A fixed stub axle for a trolley wheel. Measure everything outward from the vertical axis of the post that holds it. The post is 22.2 mm round steel, with a socket of 15.9 mm whose bottom lies 2.9 mm beyond its axis, on the far side. The axle stays in the post for good.

The wheel's hub holds two 6001 bearings, 12 mm bore and 8 mm wide, with a spacer between their inner rings. The stack runs from 27 to 71 mm, and the inner rings are 17.1 mm outside. It is clamped by a 3 mm washer and an M8 lock nut, 9.2 mm high. A cap over them leaves room out to 89 mm.

The wheel's load acts at 47 mm: 186 N at rest, 560 N in a jolt. The wheel turns at 130 rpm, outdoors. We need 400 a year.

The axle steps down from the post outward, so it can be turned and threaded in one go on the bar. S355 is strong enough and welds into the post.

The shank is 15.88 mm in diameter and 29.9 mm long, from the socket's bottom to the first bearing. Its end is the shoulder for that bearing, and it stays within the 17.1 mm inner ring, so it can't rub the seal.

The 12 mm seat is 43 mm long under a 44 mm stack. That missing millimetre makes the washer press on the bearing and not on the step. The M8 end is 15 mm long: washer and nut take 12.2, and the tip stops 4 mm short of the cap's limit.

A jolt gives 560 N × 20 mm = 11.2 N m at the shoulder, or 66 MPa in the 12 mm section. At the post's face the thicker shank sees 51 MPa.

The part in CadQuery (millimetres):

```python
"""Wheel axle."""

import cadquery as cq

SLIM = 15.875
HEAVY = 22.225
LATCHED_GAUGE = 1510
WIDEST_GAUGE = 1548
TYRE_W = 22
TYRE_HOLD = 12  # with the trolley latched at its narrower gauge on the widest track, and against one rail, the other side's tyres still lie so far over theirs
TRACK_Y = WIDEST_GAUGE - LATCHED_GAUGE / 2 + TYRE_HOLD - TYRE_W / 2
BEARING_BORE = 12
HUB_IN = -20
HUB_OUT = 24
POST_Y = 747
SOCKET_DEPTH = 14
AXLE_D = SLIM
AXLE_THREAD = 15

AXLE_ROOT = HEAVY / 2 - SOCKET_DEPTH


def axle(shank, seat):
    """From its shoulder: back to the post, and out over the bearing seat to an M8 thread."""
    r, tip = BEARING_BORE / 2, seat + AXLE_THREAD
    return [(0, -shank), (AXLE_D / 2, -shank), (AXLE_D / 2, 0), (r, 0), (r, seat - 0.5), (r - 0.5, seat), (4, seat), (4, tip - 0.8), (3.2, tip), (0, tip)]


WHEEL_AXLE = axle(TRACK_Y + HUB_IN - POST_Y - AXLE_ROOT, HUB_OUT - HUB_IN - 1)

result = cq.Workplane("XZ").polyline(WHEEL_AXLE).close().revolve(360, (0, 0, 0), (0, 1, 0))
```
